This piece holds the axle of an idle wheel below the side tube of a carriage that rolls on a rail. With the axle as datum, the tube is 31.75 mm square with its underside 43 mm up, and the piece is welded to its inner face, 15.9 mm from the wheel's mid-plane; the rail's top is 40 mm down. The axle comes through from the wheel side: its 12 mm seat reaches 5.1 mm past that face, and an M10 thread runs from 8.1 to 22.1 mm for a nut 8.4 mm high. The wheel carries up to 300 N. Lint and ink get everywhere, and 40 pieces are made a year.

The axle sets the thickness. The nut must seat beyond 8.1 mm, where the thread starts, and before 13.7 mm, so that it is fully engaged. Plate of 9.53 mm lies between. S235 welds readily to the tube, and the profile is laser-cut.

The wheel runs outside the plate, so its load bends it: 300 N × 20.6 mm to mid-plate is 6.2 N m. The plate is 50 mm wide, which leaves 37.8 mm beside the hole and about 11 MPa.

The lower end is a 25 mm radius round the axle and stays 15 mm above the rail. The top reaches 68 mm up and so overlaps the tube by 25 mm for the welds. The hole is drilled to 12.2 mm, for an easy fit on the axle's seat. The outline is symmetrical, so one piece serves both sides.

CAD program (CadQuery, mm):

```python
"""Wheel hanger."""

import cadquery as cq

PLATE_10 = 9.53
BEARINGS = {608: (8, 22, 7, 12.5), 6201: (12, 32, 10, 18.4), 6204: (20, 47, 14, 28.6)}  # ISO 15: bore, outside, width; inner ring
HANGER_W, HANGER_H = 50, 68

hanger = (
    cq.Workplane("XY")
    .moveTo(HANGER_W / 2, 0)
    .lineTo(HANGER_W / 2, HANGER_H)
    .lineTo(-HANGER_W / 2, HANGER_H)
    .lineTo(-HANGER_W / 2, 0)
    .threePointArc((0, -HANGER_W / 2), (HANGER_W / 2, 0))
    .close()
    .extrude(PLATE_10)
    .edges("|Z and >Y")
    .fillet(4)
    .faces(">Z")
    .workplane(origin=(0, 0, PLATE_10))
    .hole(BEARINGS[6201][0] + 0.2)
)

result = hanger
```
